- Lower half of a drone's nose cover. It shields the electronics on a flat deck from spray thrown up from below.
- Datum: x forward from the aircraft's middle, y across, z from the deck's underside.
- Upper cover: its edge is at z 70 and runs through (494, 0), (489, ±88), (442, ±160), (387, ±176) and (354, ±203). The skirt ends at x 354.
- Deck: reaches forward to x 467, but within 49 mm of the middle only to x 426, which leaves room for the camera; its edge runs on through (467, ±80), (426, ±143), (386, ±153) and (346, ±186). M4 threads face down at (438, ±116) and (362, ±160).
- Camera: 88 mm wide, top at z 35, looks out through the front and down.
- Antennas and cables hang from the deck behind x 420, within 118 mm of the middle, and by (356, ±134).
- Light knocks, sun, pesticides, hosing.
- 400 a year, in yellow.

The skirt continues the upper cover's edge downward and turns in under the deck, where it is screwed. I mould it in yellow ASA, 2.5 mm thick, which keeps its colour in the sun and gives clean edges at the seam and the camera.

The walls lean in by 6° from the seam, and those round the nose by 16° below a crease at z 39. Both leans act as draft, and the lower one brings the wall in close to the deck's edge. The crease also stiffens the long front face.

Only a rim of floor is left, with the four M4 holes. Its middle is open, so antennas and cables hang through. The deck covers this opening from above, so water that gets in runs along the gap between the deck's edge and the wall, and out at the camera's notch and the skirt's open rear ends. The camera's notch is 91 mm wide at its top, at z 37, and widens to 95 below: 1.5 mm of room on each side. Because it is open at the bottom, it needs no slide. Two 4 mm holes in the front corners are drilled after moulding.

The part in CadQuery (millimetres):

```python
"""Nose skirt. Here z is measured from the ground under the aircraft; the deck's underside, the brief's z 0, is at 533."""

from math import radians, tan
import cadquery as cq

ARM_Z = 575
BEAM_H = 60
BEAM_TOP = ARM_Z + BEAM_H / 2
CHANNEL_H = 70
DECK_T = 2
DECK_Z = BEAM_TOP - CHANNEL_H
COVER_WALL = 2.5
COVER_ROUND = 5
SKIRT_LEAN = 6
SEAM_Z = 603
NOTCH_X = 354
CHIN_Z, CHIN_LEAN, SKIRT_HOLE = 572, 16, (122, 580, 4)  # below this crease the skirt falls back more steeply
SKIRT_Z = DECK_Z - DECK_T - COVER_WALL
NOSE_PLAN = [(494, 0), (489, 88), (442, 160), (340, 190)]
WING_PLAN = [(430, 0), (430, 142), (346, 209), (200, 209)]
CAMERA_W = 88
CAMERA_TOP = 568
SKIRT_OPENING, SKIRT_SCREW = [(420, 118), (400, 138), (300, 148)], (362, 160)
FRONT_POST = (438, 116)
SIDES = (-1, 1)


def whole(half):
    """A plan from its right half."""
    return [*half, *[(x, -y) for x, y in reversed(half)]]


def walls(plan, z, lean):
    """Facets through the edges of a plan at height z; they lean in toward the top, or toward the bottom if lean is negative."""
    out = [cq.Vector(b[1] - a[1], a[0] - b[0], 0).normalized() for a, b in zip(plan, plan[1:])]
    return [(cq.Vector(*a, z), n + cq.Vector(0, 0, tan(radians(lean)))) for a, n in zip(plan, out)]


def level(z, way=1):
    return [(cq.Vector(0, 0, z), cq.Vector(0, 0, way))]


def trim(body, facets, inset=0):
    """Cuts the body back to each facet and to its mirror image."""
    for point, normal in facets:
        for side in SIDES if abs(normal.y) > 1e-6 else (1,):
            n = cq.Vector(normal.x, normal.y * side, normal.z).normalized()
            origin = cq.Vector(point.x, point.y * side, point.z) - n * inset
            body = body.cut(cq.Workplane(cq.Plane(origin, normal=n)).rect(4000, 4000).extrude(2000))
    return body


def softened(facets, radius, inset=0):
    """The faceted body with all its edges rounded."""
    block = cq.Workplane("XY", origin=(0, 0, 400)).box(1400, 800, 1200)
    core = trim(block, facets, radius).solids().val()
    hollow = core.shell([], radius - inset)
    skin = max(hollow.Shells(), key=lambda s: s.Area())
    return cq.Workplane(obj=cq.Solid.makeSolid(skin))


SKIRT_WALLS = walls(NOSE_PLAN, SEAM_Z, -SKIRT_LEAN)


def skirt_body(inset):
    ends = level(SKIRT_Z, -1) + level(SEAM_Z + 30)
    drop = SEAM_Z - CHIN_Z
    chin = [
        (point + cq.Vector(n.x, n.y, 0) * (n.z * drop) - cq.Vector(0, 0, drop), steep)
        for (point, n), (_, steep) in zip(SKIRT_WALLS, walls(NOSE_PLAN, SEAM_Z, -CHIN_LEAN))
    ]

    def part(facets, back):
        rear = [(cq.Vector(back, 0, SEAM_Z), cq.Vector(-1, 0, -0.05))]
        return softened(facets + ends + rear, COVER_ROUND, inset)

    nose = part(SKIRT_WALLS + chin, 330)
    wings = part(walls(WING_PLAN, SEAM_Z, -SKIRT_LEAN), 320)
    return trim(nose.union(wings), level(SEAM_Z + inset))


skirt = skirt_body(0).cut(skirt_body(COVER_WALL))

# opening in the floor, and the open back
floor_opening = (
    cq.Workplane("XY", origin=(0, 0, SKIRT_Z - 5))
    .polyline(whole(SKIRT_OPENING))
    .close()
    .extrude(DECK_Z - SKIRT_Z + 5)
)
notch = cq.Workplane("XY", origin=(NOTCH_X - 200, 0, SKIRT_Z - 5)).box(
    200, 520, SEAM_Z - SKIRT_Z + 10, centered=(False, True, False)
)
skirt = skirt.cut(floor_opening).cut(notch)

# camera opening
w, top = CAMERA_W / 2 + 1.5, CAMERA_TOP + 2
camera = (
    cq.Workplane("YZ", origin=(SKIRT_OPENING[0][0] - 10, 0, 0))
    .polyline([(-w - 2, SKIRT_Z - 5), (w + 2, SKIRT_Z - 5), (w, top), (-w, top)])
    .close()
    .extrude(100)
    .edges("|X")
    .edges(">Z")
    .fillet(6)
)
skirt = skirt.cut(camera)

# screw holes in the floor
screws = (
    cq.Workplane("XY", origin=(0, 0, SKIRT_Z))
    .pushPoints(whole([FRONT_POST, SKIRT_SCREW]))
    .circle(2.25)
    .extrude(COVER_WALL + 1)
)
skirt = skirt.cut(screws)

# holes square to the side walls
(point, n), (y, z, d) = SKIRT_WALLS[1], SKIRT_HOLE
at = cq.Vector((n.dot(point) - n.y * y - n.z * z) / n.x, y, z)
hole = cq.Workplane(cq.Plane(at, normal=n)).circle(d / 2).extrude(COVER_WALL + 1, both=True)
skirt = skirt.cut(hole).cut(hole.mirror("XZ"))

result = skirt
```
